Behind a servomotor's resolver is a wiring chamber that has to be opened for adjustment and then sealed again. The datum is the rear face of the motor's body.

- Opening: a 58 mm bore with a lead-in chamfer.
- Four M3 threads, 7 mm deep, on an 83 mm circle at 45 degrees.
- The body is 74 mm square, its corners cut to a 93 mm circle.
- The turning shaft ends level with the datum and needs at least 1 mm of air behind it.
- Leads enter through holes in the chamber's wall that begin 6 mm inside the datum. Nothing may cover them.
- Dust and splashes, IP54.
- At most 6 mm may be added to the motor's length, and no screw heads may stand out.
- 1,000 a year.

Sealing on a round spigot needs no shaped gasket: an O-ring in a turned groove closes against the 58 mm bore. The spigot is 57.92 mm across and 5 mm long, so it stops 1 mm short of the lead holes. Its groove is 2 mm wide and 1.16 mm deep, which leaves 1.2 mm between its floor and the bore for a 1.5 mm cord.

The plate behind it is 4 mm thick and follows the body's outline, with a small chamfer round its rear edge. Inside, a 52 mm hollow runs 2 mm into the plate. That gives the shaft's end 2 mm of air and leaves a 2 mm floor, with 1.8 mm of wall under the O-ring groove.

Four countersunk holes take M3 screws flush. They lie in the corners, outside the seal, so water along a thread doesn't reach the chamber.

Spigot and hollow are turned from aluminium 6061-T6; outline and holes are milled.

CAD program (FreeCAD, mm):

```python
"""Rear cover."""

import math
import FreeCAD as App
import Part
from FreeCAD import Vector

CLEARANCE = {2.5: 2.9, 3: 3.4, 4: 4.5, 5: 5.5}
SINK = 2.24  # ISO 10642: head diameter over thread diameter
edge = 0.3
lead_in = 0.5
spigot_play = 0.08
gland_w = 2
gland_depth = 1.2
motor_w = 74
motor_corner_d = 93
cover_t = 4
chamber_d = 58
cover_spigot_l, cover_room_d, cover_dish = 5, 52, 2
cover_screw = 3
cover_circle = 83
gland_z = 1.7  # from a spigot's end to its O-ring groove
diagonals = [45 + 90 * k for k in range(4)]


def polar(r, angle):
    return r * math.cos(math.radians(angle)), r * math.sin(math.radians(angle))


def circle_of(d, angles):
    return [polar(d / 2, a) for a in angles]


def band(bore, outside, start, end):
    """A plain ring."""
    ring = Part.makeCylinder(outside / 2, end - start, Vector(0, 0, start))
    return ring.cut(Part.makeCylinder(bore / 2, end - start, Vector(0, 0, start)))


def cut_square(width, corner_d, height):
    """A square plate whose corners are cut by a circle."""
    square = Part.makeBox(width, width, height, Vector(-width / 2, -width / 2, 0))
    return square.common(Part.makeCylinder(corner_d / 2, height))


cover_holes = circle_of(cover_circle, diagonals)

# Plate
plate = cut_square(motor_w, motor_corner_d, cover_t)
plate = plate.makeChamfer(lead_in, [e for e in plate.Edges if e.CenterOfMass.z > cover_t - 0.01])

# Spigot with its O-ring groove
spigot = Part.makeCylinder((chamber_d - spigot_play) / 2, cover_spigot_l, Vector(0, 0, -cover_spigot_l))
spigot = spigot.makeChamfer(edge, [e for e in spigot.Edges if e.CenterOfMass.z < -cover_spigot_l + 0.01])
gland_start = -cover_spigot_l + gland_z
spigot = spigot.cut(band(chamber_d - 2 * gland_depth, motor_w, gland_start, gland_start + gland_w))

part = plate.fuse(spigot).removeSplitter()

# Room inside, with a chamfered mouth
room_r = cover_room_d / 2
room = Part.makeCylinder(room_r, cover_spigot_l + cover_dish, Vector(0, 0, -cover_spigot_l))
mouth = Part.makeCone(room_r + edge, room_r, edge, Vector(0, 0, -cover_spigot_l))
part = part.cut(room.fuse(mouth))

# Countersunk screw holes
hole_r = CLEARANCE[cover_screw] / 2
sink_r = SINK * cover_screw / 2
sink_h = sink_r - hole_r  # 90 degree countersink
for x, y in cover_holes:
    hole = Part.makeCylinder(hole_r, cover_t, Vector(x, y, 0))
    sink = Part.makeCone(hole_r, sink_r, sink_h, Vector(x, y, cover_t - sink_h))
    part = part.cut(hole.fuse(sink))

result = part.removeSplitter()
Part.show(result)
```
